This plate closes the top of a delivery robot's scanner slot and hides the frame above. Datum: the underside of the aluminium body floor, on the robot's axis; front is −y.

1. Its visible face lies at z = −28.
2. The floor, 5 mm thick, has 4.5 mm holes at (±75, −175) and (±180, −65), reached from above.
3. The slot's rear wall runs through (±28, −158) and (±176, 5), then sideways at y = 5. It is 3 mm thick behind that line and must be covered. Brackets begin at y = 8.4.
4. The body shell is lowered round the plate; its inside radius there is about 225.
5. Two distance sensors look down through the plate. Their beams, 18 wide and 8 high, fall at 25 degrees, are turned 12 degrees outward, and cross z = −26.5 at (±124, −132).

It carries only itself. Yearly need: 2,000.

A flat 3 mm ABS moulding with its fixings moulded on needs no separate spacers, which suits 2,000 a year.

The outline follows the slot's wall, moved back by 3 mm, so it covers the wall's top and still clears the brackets by 0.4 mm. Round the front it stays about 0.8 mm inside the shell, which can then be lowered past it.

Four bosses rise 28 mm from the visible face to the body floor. They are 8.4 mm across, with 3.5 mm pilot holes for thread-forming screws from above. The holes stop short of the visible face, so no screw shows in the slot.

Each beam needs 8 / sin 25° + 3 / tan 25° = 25 mm along its path through the plate, and 18 mm across. The two windows are 28 × 24 mm and turned by the same 12 degrees.

CAD program (build123d, mm):

```python
"""Slot ceiling.

Its origin is on the robot's axis at the ground; the underside of the body floor, the brief's datum, lies at z = 325 (FLOOR_Z).
"""

import math
from build123d import *

def tan(degrees):
    return math.tan(math.radians(degrees))


def both_sides(half):
    """A whole outline from its half at +x."""
    return [*half, *[(-x, y) for x, y in reversed(half)]]


WALL = 3
DRAFT = 0.6  # degrees
SEAM = 0.8
SKIRT_TOP = (244.5, 210)
RING_H = 27
BARREL_WALL = 4.2
BARREL_FOOT, BARREL_WAIST, BARREL_TOP = (240, SKIRT_TOP[1] + RING_H), (214, 480), (210, 910)
SLOT_Z1 = 297
SLOT_END_Y = 5
SLOT_WALL = [(28, -158), (176, SLOT_END_Y), (250, SLOT_END_Y)]  # (x, y): the wall behind the lidar's field
CHASSIS_Z = 82
CHASSIS_T = 8
BOSS_D = 8.4
PILOT_D = 3.5
SHOULDER_BOSSES = [(s * x, y) for s in (1, -1) for x, y in ((75, -175), (180, -65))]
POST_L, PLATE_T = 115, 5
DECK_Z = CHASSIS_Z + CHASSIS_T + POST_L
DECK_TOP = DECK_Z + PLATE_T
FLOOR_Z = DECK_TOP + POST_L
LOOK_AT = (116, -94)
LOOK_SPLAY = 12
LOOK_WINDOW, LOOK_WINDOW_Y = (24, 28), -39
UP = (Align.CENTER, Align.CENTER, Align.MIN)


def facing(point, way, x=None):
    """A place whose z axis points that way."""
    return Location(Plane(point, x_dir=x or ((0, 1, 0) if abs(way[0]) > 0.9 else (1, 0, 0)), z_dir=way))


def outline(plane, points, radius=0):
    """A polygon on a plane, with its corners rounded."""
    if sum(a[0] * b[1] - b[0] * a[1] for a, b in zip(points, [*points[1:], points[0]])) < 0:
        points = points[::-1]
    with BuildSketch(plane) as sketch:
        Polygon(*points, align=None)
        if radius:
            fillet(sketch.vertices(), radius)
    return sketch.sketch


def boss(d, length, mode=Mode.ADD):
    """A drafted boss with its tip at the current places; it widens along +z."""
    Cone(d / 2, d / 2 + length * tan(DRAFT), length, align=UP, mode=mode)


def cored(d, depth):
    """A drafted hole with its mouth at the current places; it narrows along +z."""
    Cone(d / 2, d / 2 - depth * tan(DRAFT), depth, align=UP, mode=Mode.SUBTRACT)


def barrel_section(inset):
    foot, waist, top = [(r - inset, z) for r, z in (BARREL_FOOT, BARREL_WAIST, BARREL_TOP)]
    with BuildSketch(Plane.XZ) as section:
        with BuildLine():
            side = Line(top, waist)
            TangentArc(waist, foot, tangent=side % 1)
            Polyline(foot, (0, foot[1]), (0, top[1]), top)
        make_face()
    return section.sketch


def slot_plan(z, back):
    """What lies in front of the slot's wall, with the wall moved back by so much."""
    with BuildSketch(Plane.XY.offset(z)) as plan:
        add(outline(Plane.XY, both_sides([*SLOT_WALL, (SLOT_WALL[-1][0], -SLOT_WALL[-1][0])])))
        if back:
            offset(amount=back, kind=Kind.INTERSECTION)
    return plan.sketch


LOOKS = [Location((x, y, FLOOR_Z), (0, 0, math.copysign(LOOK_SPLAY, x))) for x, y in both_sides([LOOK_AT])]

with BuildPart() as ceiling:
    extrude(slot_plan(SLOT_Z1, WALL), amount=WALL)
    revolve(barrel_section(BARREL_WALL + SEAM), mode=Mode.INTERSECT)
    with BuildSketch(*LOOKS):  # windows for the sensors that look ahead
        with Locations((0, LOOK_WINDOW_Y)):
            RectangleRounded(*LOOK_WINDOW, 3)
    extrude(amount=SLOT_Z1 - FLOOR_Z, mode=Mode.SUBTRACT)
    with Locations(*[facing((x, y, FLOOR_Z), (0, 0, -1)) for x, y in SHOULDER_BOSSES]):  # it hangs from the body floor
        boss(BOSS_D, FLOOR_Z - SLOT_Z1 - 1)
        cored(PILOT_D, FLOOR_Z - SLOT_Z1 - WALL)

result = ceiling.part
```
